If a dust bag tears, this filter keeps coarse dirt out of the 950 W fan beneath it, and in normal use it must hardly slow the air. It lies in a round pocket in the chamber's floor, 80 mm across and 9.5 mm deep; from the pocket's centre, square holes of 6 mm, set 8 mm apart, spread to a radius of 33 mm and lead to the fan, which can pull with 30 kPa. Above, the bag rests on ribs whose tops are 14 mm over that floor. Owners change the filter by hand, and production takes 60,000 a year.

Open-cell foam catches coarse dirt through its whole depth and lets air pass easily. A plain disc is enough, so it is cut from sheet with a steel-rule die; a moulded frame would only add cost.

The disc is 82 mm across in an 80 mm pocket. The slight squeeze holds it without a clip and closes the edge, where dirt would otherwise slip past. It also reaches 7 mm beyond the outermost holes, so all the air has to go through foam.

It is 8 mm thick. That keeps it 1.5 mm below the pocket's rim and well clear of the bag, so air can spread across its whole face. The floor between the holes carries the foam over gaps of only 6 mm, and the suction can't draw it through. Fingers can pinch it out.

The part in build123d (millimetres):

```python
"""Motor filter."""

from build123d import *

DRAFT = 0.6


def discs(diameter, *points):
    with BuildSketch() as sketch:
        with Locations(*(points or [(0, 0)])):
            Circle(diameter / 2)
    return sketch.sketch


def solids(sketch, start, end, along="Z", draft=DRAFT):
    """The sketch, full size at start, narrowing by the draft toward end. Along X it is drawn as (y, z), along Y as (x, z)."""
    plane, way = {"Z": (Plane.XY, 1), "X": (Plane.YZ, 1), "Y": (Plane.XZ, -1)}[along]
    bodies = []
    for face in sketch.faces():
        body = Solid.extrude(face, (0, 0, abs(end - start)))
        if draft:
            body = body.draft(body.faces().sort_by(Axis.Z)[1:-1], Plane.XY, draft)
        bodies.append(plane.offset(way * start) * (body if way * (end - start) > 0 else body.mirror(Plane.XY)))
    return bodies


def rise(sketch, start, end, mode=Mode.ADD, along="Z", draft=DRAFT):
    """A drafted extrusion: a wall or boss from its root to its tip, or a pocket from its mouth to its floor."""
    add(solids(sketch, start, end, along, draft), mode=mode)


def straight(sketch, start, end, mode=Mode.ADD, along="Z"):
    rise(sketch, start, end, mode, along, 0)


sketch = discs(82)
thickness = 8

with BuildPart() as part:
    straight(sketch, 0, thickness)

result = part.part
```
